- Carries a spring, a link and a stop sleeve between the two cheeks of a crank in a prosthetic hand.
- Datum: outer face of the first cheek; positions along the pin, in mm.
- Cheeks with 4.00 mm holes, which must sit firmly on the pin: 0 to 2.3 and 31.7 to 34.0.
- Stop sleeve, 5 mm bore: 2.3 to 7.3. It hits a rubber buffer with up to about 750 N.
- Link, 5 mm bore: 7.5 to 9.8. It turns on the pin and must be kept from wandering toward the spring.
- Spring hook of 2.3 mm wire at 23.5, pulling with 30 to 181 N. It must stay in place and swivel.
- 100,000 strokes, greased, slightly damp.
- One per hand, 1,000 hands a year.

The link and sleeve have 5 mm bores, so the body is 4.9 mm. The ends step down to 4.04 mm for the press fits, and the shoulders set the distance between the cheeks.

A clip groove just beyond the link keeps it in place. With its 4 mm root it is also the weakest section when the sleeve hits the buffer. The blow leaves 85 N at the far cheek, 23 mm away: 85 × 23 / 6.3 mm³ = 310 MPa. Soft stainless would be at its limit, so I use quenched and tempered 42CrMo4 and nickel plate it.

The hook sits in a round-bottomed neck, 4.2 mm at its root. Its 1.5 mm radius is a little larger than the wire's, so the hook centres itself and swivels without a sharp corner to notch pin or wire. The spring bends the neck with about 165 MPa. Each end is turned close to the collet, because a pin this slender would whip.

The model, in FreeCAD:

```python
"""Crank pin. Z runs along it; the first cheek's outer face, the brief's datum, is at z = -17.7."""

import FreeCAD as App
import Part
from FreeCAD import Vector

KEEL_T = 2.28
LINK_T = 2.28
TIGHT = 0.04
END_PLAY, LEAD_IN = 0.12, 0.3
STUD_D = 4
CRANK_CLIP = (4, 9, 0.7)
CLIP_PLAY = 0.05
AXLE_NUT = (10, 3)
KEEL_Y, SIDE_Y = -13.4, 16.4
INNER_Y = -17.7  # crank
LEVER_Y = KEEL_Y + KEEL_T + AXLE_NUT[1] + 0.3
TRANSFER_Y = LEVER_Y - END_PLAY - LINK_T
ARM_Y = SIDE_Y - END_PLAY - LINK_T
SPRING_Y = 5.8
CRANK_PIN_D = 4.9
NECK_D, NECK_R = 4.2, 1.5  # the round-bottomed seats of the spring's hooks


def turned(outside):
    points = [Vector(d / 2, 0, z) for d, z in outside]
    points += [Vector(0, 0, outside[-1][1]), Vector(0, 0, outside[0][1])]
    profile = Part.Face(Part.makePolygon(points + points[:1]))
    return profile.revolve(Vector(0, 0, 0), Vector(0, 0, 1), 360)


def start(d, z, edge=LEAD_IN):
    return [(d - 2 * edge, z), (d, z + edge)]


def finish(d, z, edge=LEAD_IN):
    return [(d, z - edge), (d - 2 * edge, z)]


def groove(d, root, z, width):
    return [(d, z), (root, z), (root, z + width), (d, z + width)]


def clip_groove(d, z, clip):
    return groove(d, clip[0], z, clip[2] + CLIP_PLAY)


def neck():
    """The ring that is cut from a pin to seat the spring's hook."""
    return Part.makeTorus(NECK_D / 2 + NECK_R, NECK_R, Vector(0, 0, SPRING_Y))


TRANSFER_CLIP_Y = TRANSFER_Y + LINK_T + END_PLAY
CRANK_PIN_PROFILE = [*start(STUD_D + TIGHT, INNER_Y), (STUD_D + TIGHT, INNER_Y + LINK_T), (CRANK_PIN_D, INNER_Y + LINK_T),
                     *clip_groove(CRANK_PIN_D, TRANSFER_CLIP_Y, CRANK_CLIP), (CRANK_PIN_D, ARM_Y), (STUD_D + TIGHT, ARM_Y), *finish(STUD_D + TIGHT, ARM_Y + LINK_T)]

pin = turned(CRANK_PIN_PROFILE).cut(neck())

result = pin
Part.show(result)
```
